In a robot's collision sensor a coil spring pushes a disc home. The disc can tilt 5 degrees and turn endlessly, and the spring must not be wound up or bent by it. This part passes the force between them.

Heights are from the floor under the spring.

- The disc has a hemispherical socket of 6.00 mm radius, open downwards, its centre at 10.5 at home and at 7.2 when pushed in.
- The spring stands on the floor. It is 11 mm outside and 8.2 mm inside, and its top must be at 12.5 at home.
- A fixed post, 3.5 mm across, rises to 7.5 on the axis. It should guide this part with 0.2 to 0.3 mm of radial play.
- Force: 51 N at home, 93 N pushed in.
- Greased once, at assembly.
- Quantity: 600 a year.

A ball in the socket lets the disc tilt and turn while the spring stays still. I make the ball 5.97 mm in radius, 0.03 under the socket, and turn the part from phosphor bronze, which slides well on hard aluminium with little grease.

The spring's top belongs 2 mm above the ball's centre, so the head is cut off flat there and bears on the spring over its full 11 mm. Below it a 7.9 mm shank fills the spring's 8.2 mm inside and keeps it central.

The shank reaches 6.5 mm below the centre. Pushed in, its foot is still 0.7 mm above the floor. A 4 mm bore runs on the post with 0.25 mm of radial play. It ends 1 mm above the ball's centre, which also leaves 0.7 mm over the post at full travel.

Shank and bore are turned first; the ball is then finished with the part held by its shank.

CAD program (build123d, mm):

```python
"""Spring seat. Its ball head lets the disc rock and twist without winding the spring. The origin is the ball's centre."""

import math
from build123d import *

LEAD = 0.3  # lead-in on bores and spigots
SPRING_D = 11
PIVOT_R = 5.97
PIVOT_HEAD_Z, PIVOT_SHANK_D = 2, 7.9  # the spring bears under the head
PIVOT_FOOT_Z = -6.5
PIVOT_BORE, PIVOT_BORE_Z = 4, 1
PIVOT_EDGE_Z = math.sqrt(PIVOT_R ** 2 - (SPRING_D / 2) ** 2)

r = PIVOT_SHANK_D / 2
with BuildPart() as seat:
    with BuildSketch(Plane.XZ):
        with BuildLine():
            Polyline((0, PIVOT_R), (0, PIVOT_FOOT_Z), (r - LEAD, PIVOT_FOOT_Z), (r, PIVOT_FOOT_Z + LEAD), (r, PIVOT_HEAD_Z),
                     (SPRING_D / 2, PIVOT_HEAD_Z), (SPRING_D / 2, PIVOT_EDGE_Z))
            RadiusArc((SPRING_D / 2, PIVOT_EDGE_Z), (0, PIVOT_R), -PIVOT_R)
        make_face()
    revolve(axis=Axis.Z)
    with Locations(Location((0, 0, PIVOT_FOOT_Z), (180, 0, 0))):
        CounterSinkHole(PIVOT_BORE / 2, PIVOT_BORE / 2 + LEAD, PIVOT_BORE_Z - PIVOT_FOOT_Z, 90)

result = seat.part
```
